- Ends a hollow drive shaft in a robot column; the same piece serves top and bottom.
- Datum: its outer end face.
- Tube side: S355, Ø76.1, bored Ø68 and 17 mm deep; it begins 42 mm from the datum.
- Bottom: a hub bears on the end face and takes 4 mm of the part in a Ø75.04 recess.
- Top: a bearing, 75 x 105 x 16, lies 4 to 20 mm from the datum. A pulley with the same recess clamps its inner ring and stays 0.5 mm off the end face.
- Both bring six M6 screws on Ø60 at 30°, 90° and so on, a Ø6 dowel on Ø60 at 0°, and a Ø46 cable bore.
- Torque: 250 N m, and about 580 N m in a crash.
- 800 a year.

It is welded to the tube and carries a bearing, so I turn it from hollow S355 bar. Journal, shoulder and end face are ground after welding, when the heat can no longer pull them out of true.

The journal is Ø75 x 20 mm: 16 for the bearing and 4 to centre the neighbour. An Ø84 shoulder backs the bearing's ring. A spigot of Ø67.8 x 15 mm enters the tube with 0.2 mm of play.

The Ø60 screw circle leaves 4 mm of metal to the cable bore and 4.5 mm to the journal. Six M6 at 9 kN with a friction of 0.15 hold 6 x 9 x 0.15 x 30 = 243 N m, about the working torque. In a crash the dowel takes the remaining 337 N m, or 11 kN. That is around 400 MPa of shear, at which the soft dowel now planned, ISO 2338, can shear off. Both ends need a hardened one instead, ISO 8734, 6 x 12 mm, which bears more than twice that; its hole stays as drawn. It still has to be inspected after every such hit.

The part in build123d (millimetres):

```python
"""Shaft end."""

import math
from typing import NamedTuple
from build123d import *

LEAD = 0.5  # lead-in chamfer of seats, spigots and shaft ends
DOWN = -1
PITCH = {3: 0.5, 4: 0.7, 5: 0.8, 6: 1, 8: 1.25, 10: 1.5, 12: 1.75}
CLEARANCE = {3: 3.4, 4: 4.5, 5: 5.5, 6: 6.6, 8: 9, 10: 11, 12: 13, 16: 17.5}
SUNK_HEAD = 2.24  # ISO 10642: head over thread diameter
DOWEL = 6
DOWEL_HOLE = 6.5


def evenly(count, first=0):
    return [first + 360 * k / count for k in range(count)]


def around(radius, angles, x=0, y=0):
    return [(x + radius * math.cos(math.radians(a)), y + radius * math.sin(math.radians(a))) for a in angles]


class Holes(NamedTuple):
    """Like holes from one face. kind: tapped, tapped through, through, flat (a counterbore or spot face), reamed or sunk."""

    kind: str
    at: list
    z: float
    way: int
    d: float
    depth: float


class Bearing(NamedTuple):
    bore: float
    outside: float
    width: float


SHAFT_BEARING = Bearing(75, 105, 16)
SHAFT_SHOULDER = 84
CABLE_BORE = 46
TUBE_PLUG = 15
TUBE_PLAY = 0.2
SHAFT_SOCKET = 68
SHAFT_END_L = 42
PILOT = 4
END_BOLT_R = 30
END_SCREWS, END_DOWEL = around(END_BOLT_R, evenly(6, 30)), around(END_BOLT_R, [0])


def broken(profile):
    """The (r, z) corners of a turned section with a chamfer on each outside corner: LEAD, or the corner's third number."""
    points = [Vector(p[0], p[1]) for p in profile]
    turn = sum(a.cross(b).Z for a, b in zip(points, points[1:] + points[:1]))
    out = []
    for k, here in enumerate(points):
        back, on = (points[k - 1] - here).normalized(), (points[(k + 1) % len(points)] - here).normalized()
        size = profile[k][2] if len(profile[k]) > 2 else LEAD
        outside = on.cross(back).Z * math.copysign(1, turn) > 0.99
        out += [here + back * size, here + on * size] if outside and size and here.X else [here]
    return [(p.X, p.Y) for p in out]


def section(points):
    return Face(Wire.make_polygon([(r, 0, z) for r, z in points]))


def turned(profile):
    return section(broken(profile))


def cutter(points, way):
    """A round hollow of (r, depth) points."""
    return Solid.revolve(section([(0, way), (points[0][0], way), *[(r, -way * t) for r, t in points], (0, -way * points[-1][1])]), 360, Axis.Z)


def sink(points, at, z, way):
    with Locations(*[(x, y, z) for x, y in at]):
        add(cutter(points, way), mode=Mode.SUBTRACT)


def core_depth(holes):
    return holes.depth + 2.5 * PITCH[holes.d]


def hole_points(holes):
    r, depth = holes.d / 2, holes.depth
    if holes.kind == "flat":
        return [(r, 0), (r, depth)]
    if holes.kind == "tapped":
        core = r - PITCH[holes.d] / 2
        return [(r, 0), (r, depth), (core, depth), (core, core_depth(holes))]
    if holes.kind == "reamed":
        return [(r + 0.3, 0), (r, 0.3), (r, depth)]
    if holes.kind == "sunk":
        head, shank = SUNK_HEAD * r, CLEARANCE[holes.d] / 2
        return [(head, 0), (shank, head - shank), (shank, depth + 1)]
    return [(r, 0), (r, depth + 1)]


def drill(*patterns):
    for holes in patterns:
        sink(hole_points(holes), holes.at, holes.z, holes.way)


def lathe_piece(profile, *patterns):
    with BuildPart() as part:
        revolve(turned(profile), Axis.Z)
        drill(*patterns)
    return part.part


SHAFT_PLUG_R = (SHAFT_SOCKET - TUBE_PLAY) / 2
JOURNAL_L = SHAFT_BEARING.width + PILOT
SHAFT_END = [
    (CABLE_BORE / 2, 0), (SHAFT_BEARING.bore / 2, 0), (SHAFT_BEARING.bore / 2, JOURNAL_L), (SHAFT_SHOULDER / 2, JOURNAL_L), (SHAFT_SHOULDER / 2, SHAFT_END_L),
    (SHAFT_PLUG_R, SHAFT_END_L), (SHAFT_PLUG_R, SHAFT_END_L + TUBE_PLUG, 1), (CABLE_BORE / 2, SHAFT_END_L + TUBE_PLUG, 2)]
END_HOLES = [Holes("tapped", END_SCREWS, 0, DOWN, 6, 13), Holes("reamed", END_DOWEL, 0, DOWN, DOWEL, DOWEL_HOLE)]

result = lathe_piece(SHAFT_END, *END_HOLES)
```
